Under the handle cover of a button-operated knife, a lever must be pushed back up after each press. Design the spring; 1,000 a year, 5,000 presses, oiled.

Datum: the outer face of the brass side plate, z = 0, with x along the handle from the blade's pivot and y to the spine. The lever turns at x = 20; the button is at x = 38.5. The lever's end at x = 42 has its lower edge at z = 2.9 at rest and 0.4 when pressed, and it covers y = 1 to 4. A safety slide fills the space up to y = 2.4. The cover leaves a recess from x = 38.5 to 87.6, y = 2.4 to 6.5, 3.1 mm deep, and the plate has a window below x = 40 to 50. Two 1.2 mm rivets at x = 82.2 and 85.2, y = 4.45, can hold the spring.

At the button we want about 5 N at rest and no more than 9 N when pressed.

The recess is long and shallow, which suits a flat strip better than a coil. I use spring steel, 0.7 mm thick and 3.5 mm wide, centred on y = 4.45. That clears the slide by 0.3 mm and still reaches 1.3 mm under the lever.

The strip is free for 39.5 mm ahead of its bend, and its rate is 3EI / L³, about 1 N/mm. Such a soft spring keeps the force within the limits: about 5 N at the button at rest and 8.7 N pressed. The stress then is 7.3 × 38 / 0.286 = 970 MPa, high but reasonable for tempered strip. When pressed, the tip dips into the plate's window.

It is laser cut from strip that is already tempered, then bent once at a generous 5 mm radius so it doesn't crack. It is shown partly pressed, with the top of its tip at z = 0.9, where at rest it stands at about 2.8; free, it is bent 9.5 degrees further than shown, which gives the preload. The flat tail has two 1.25 mm holes, so it can't turn on its rivets.

The model, in OpenSCAD:

```openscad
// Return spring.

$fn = 96;

TOE_H = 0.9;
STRIP_T = 0.7;
STRIP_W = 3.5;
STRIP_Y = 4.45;
STRIP_TIP_X = 40.5;
STRIP_BEND_X = 80;
STRIP_END_X = 87;
STRIP_BEND_R = 5;
RIVETS = [[82.2, STRIP_Y], [85.2, STRIP_Y]];
RIVET_HOLE = 1.25;
eps = 0.1;

// The bend's angle, and the tangent lengths of its under and upper arcs
bend = atan2(TOE_H - STRIP_T, STRIP_BEND_X - STRIP_TIP_X);
under = (STRIP_BEND_R + STRIP_T) * tan(bend / 2);
upper = STRIP_BEND_R * tan(bend / 2);

module spring() {
    // The bend is so slight that one facet spans each arc
    translate([0, STRIP_Y, 0])
        rotate([90, 0, 0])
            linear_extrude(height = STRIP_W, center = true)
                polygon([
                    [STRIP_END_X, 0],
                    [STRIP_BEND_X + under, 0],
                    [STRIP_BEND_X - under * cos(bend), under * sin(bend)],
                    [STRIP_TIP_X, TOE_H - STRIP_T],
                    [STRIP_TIP_X, TOE_H],
                    [STRIP_BEND_X - upper * cos(bend), STRIP_T + upper * sin(bend)],
                    [STRIP_BEND_X + upper, STRIP_T],
                    [STRIP_END_X, STRIP_T]
                ]);
}

module rivet_holes() {
    for (p = RIVETS)
        translate([p[0], p[1], -eps])
            cylinder(d = RIVET_HOLE, h = STRIP_T + 2 * eps);
}

difference() {
    spring();
    rivet_holes();
}
```
